When someone pulls at a clear door it bows, and the catch plate on it can tilt off its lock bolt. Your part stops that by backing up the plate.

Datum: the guard lock's front face and the line through its two fixing screws, 60 mm apart.

- The screws are M6 and pass through the lock into the post behind it. They can be longer.
- The lock's front face is flat and 90 mm long, centred between the screws. It reaches 14 mm from the screw line on the door side and 49 mm on the other.
- The catch plate is 46 mm wide and 12 mm thick, centred between the screws. Its near face is 10 mm from the lock's face. It swings in from the door side.
- The door's inner face is 16 mm from the screw line; stay clear of it.
- The bolt is 35 mm from the screw line on the other side, and comes 16 mm out of the lock.
- Assume the plate presses away from the lock with up to 1,000 N.

Dry, indoor use; 20 a year.

The plate needs a wall behind it and one at each edge, so I make a bridge that stands on the lock's face and shares its screws. No further fixing point is needed.

The way is 49 mm wide and 23 mm deep. That leaves 1.5 mm at each edge of the plate and 1 mm behind it: enough to swing in, too little to tilt away. The bolt's tip stays 7 mm short of the floor.

The floor is 12 mm thick and 48 mm wide. With 1,000 N in the middle of the 60 mm span, bending is 15,000 N·mm over 1,152 mm³, or 13 MPa. Aluminium 6061 carries that easily.

I mill it from bar, cutting feet and way in one set-up so that they stay parallel. The guide ends 14 mm from the screw line on the door side, 2 mm short of the pane. The screw pitch leaves only 2.2 mm between each 6.6 mm hole and the way, which is acceptable because the feet are pressed, not pulled.

CAD program (build123d, mm):

```python
"""Keeper guide. Bridges a side lock and keeps the keeper (the catch plate) on the bolt when the pane bows; the door's hinges are tightened with the keepers in.

z = 0 is the guide's outer face, and its feet stand on the lock's face at z = 35. The screw line is y = 0, with the bolt toward +y and the door toward -y."""

from build123d import *

PROFILE = 45
CLEAR = {4: 4.5, 5: 5.5, 6: 6.6, 8: 9, 10: 11, 12: 13}
LOCK_T = 35
LOCK_PITCH = 60
KEEPER_Y = 90
KEEPER_T = 12
SIDE_KEEPER_H = 46
KEEPER_GUIDE_H, KEEPER_GUIDE_T, KEEPER_GUIDE_ENDS, KEEPER_BACK_PLAY, KEEPER_EDGE_PLAY = 80, 35, (-14, 34), 1, 1.5
KEEPER_WAY_W, KEEPER_WAY_DEPTH = SIDE_KEEPER_H + 2 * KEEPER_EDGE_PLAY, KEEPER_Y + KEEPER_T + KEEPER_BACK_PLAY - PROFILE - LOCK_T
Z = Vector(0, 0, 1)
SIDES = (-1, 1)
CENTRE = [(0, 0)]
STANDING = (Align.CENTER, Align.CENTER, Align.MIN)


def about(size, middle=0):
    return middle - size / 2, middle + size / 2


def boss(d, start, end, spots=CENTRE, plane=Plane.XY, mode=Mode.ADD):
    """Cylinders square to a plane, between two heights over it."""
    with Locations(*[plane.location * Pos(u, v, min(start, end)) for u, v in spots]):
        Cylinder(d / 2, abs(end - start), align=STANDING, mode=mode)


def holes(d, start, end, spots=CENTRE, plane=Plane.XY):
    boss(d, start, end, spots, plane, Mode.SUBTRACT)


def outline(points, plane=Plane.XY, radius=0):
    with BuildSketch(plane) as sketch:
        Polygon(*points, align=None)
        if radius:
            fillet(sketch.vertices(), radius)
    return sketch.sketch


def slab(xs, ys, zs, radius):
    """A plate with round corners."""
    corners = [(xs[0], ys[0]), (xs[1], ys[0]), (xs[1], ys[1]), (xs[0], ys[1])]
    extrude(outline(corners, Plane.XY.offset(zs[0]), radius), zs[1] - zs[0], dir=Z)


def grid(xs, ys):
    return [(x, y) for x in xs for y in ys]


floor = KEEPER_GUIDE_T - KEEPER_WAY_DEPTH
with BuildPart() as guide:
    slab(about(KEEPER_GUIDE_H), KEEPER_GUIDE_ENDS, (0, floor), 2)
    for side in SIDES:
        slab(sorted((side * KEEPER_WAY_W / 2, side * KEEPER_GUIDE_H / 2)), KEEPER_GUIDE_ENDS, (floor, KEEPER_GUIDE_T), 2)
    holes(CLEAR[6], 0, KEEPER_GUIDE_T, grid(about(LOCK_PITCH), [0]))

result = guide.part
```
